Design the single point by which a 5 t subsea vehicle is hoisted from the sea. Waves double the load, so take 98 kN upward.

- It takes a 12 t shackle with a 35 mm pin. The pin's centre is the datum and runs level, along the beam below.
- That beam is structural steel box, 152.4 mm wide and 76.2 mm high, with corner radii of 12.7 mm. Its top face is 70 mm under the datum.
- The beam's ends are still free when this piece is fitted.
- A failed weld on this piece must not drop the vehicle.
- Riggers handle it with bare hands and slings.
- Salt water; painted with the roof structure.
- Two a year, for two vehicles.

An eye welded on top of the beam would hang 5 t on one seam. Since the beam's end is free, I make a closed plate that is threaded on, so that it also holds the beam from below. One lug serves each vehicle.

It is 25.4 mm S355, cut by plasma. The window is 0.2 mm larger than the beam each way. Beside it run two straps 30 mm wide: 98,000 / (2 x 759) = 65 MPa if they carry everything. The bar under the beam, also 30 mm deep, then works harder, since it bends. The beam's side walls press on it 28 mm inside the straps' middle lines: 49,000 x 28 = 1,372,000 N mm, on a plastic modulus of 25.4 x 30² / 4 = 5,715 mm³, makes 240 MPa. S355 of this thickness yields at 345 MPa, so with the welds gone the bar may take a slight set, but it holds the vehicle.

The hole is 38 mm, drilled, so the pin enters easily; between the chamfers of its mouths the pin bears at 98,000 / (35 x 24.4) = 115 MPa. A 52 mm radius round it leaves 33 mm of steel above. The outline runs from eye to straps in straight tangents, with no notch. Outline and window are chamfered 0.5 mm for hands and slings. So are both mouths of the hole, which the drill leaves sharp just where fingers guide the pin.

The model, in OpenSCAD:

```openscad
// Lifting lug.

$fn = 180;

PLATE_25 = 25.4;
CUT_PLAY = 0.2;  // of a hole on the tube or boss that is welded into it; the welder dresses it to fit
EDGE_BREAK = 0.5;
WIDE_BOX_W = 76.2;
WIDE_BOX_H = 152.4;
WIDE_BOX_R = 12.7;
// it goes round the beam; for the 35 mm pin of a 12 t shackle
LIFT_STRAP = 30;
LIFT_LUG_Z = 70;
LIFT_LUG_R = 52;
SHACKLE_HOLE = 38;
EPS = 0.01;

top = -LIFT_LUG_Z;
bottom = -LIFT_LUG_Z - WIDE_BOX_W;
side = WIDE_BOX_H / 2;

// A disc of the plate's thickness, chamfered on both faces.
module wheel(x, y, r) {
    translate([x, y, 0]) {
        cylinder(h = PLATE_25, r = r - EDGE_BREAK, center = true);
        cylinder(h = PLATE_25 - 2 * EDGE_BREAK, r = r, center = true);
    }
}

// Cuts through the plate inside a band round circles at these spots, with both mouths chamfered.
module opening(spots, r) {
    hull()
        for (p = spots)
            translate([p[0], p[1], 0])
                cylinder(h = PLATE_25 + 2 * EPS, r = r, center = true);
    for (way = [0, 1])
        mirror([0, 0, way])
            hull()
                for (p = spots)
                    translate([p[0], p[1], PLATE_25 / 2 - EDGE_BREAK])
                        cylinder(h = EDGE_BREAK + EPS, r1 = r, r2 = r + EDGE_BREAK + EPS);
}

// The window for the beam.
module window() {
    dx = (WIDE_BOX_W + CUT_PLAY) / 2 - WIDE_BOX_R;
    dy = (WIDE_BOX_H + CUT_PLAY) / 2 - WIDE_BOX_R;
    translate([(top + bottom) / 2, 0, 0])
        opening([for (i = [-1, 1], j = [-1, 1]) [i * dx, j * dy]], WIDE_BOX_R);
}

// x points up, from the shackle's hole
difference() {
    hull() {
        wheel(0, 0, LIFT_LUG_R);
        for (x = [top, bottom], y = [-side, side])
            wheel(x, y, LIFT_STRAP);
    }
    window();
    opening([[0, 0]], SHACKLE_HOLE / 2);  // both mouths are chamfered for the fingers that guide the pin
}
```
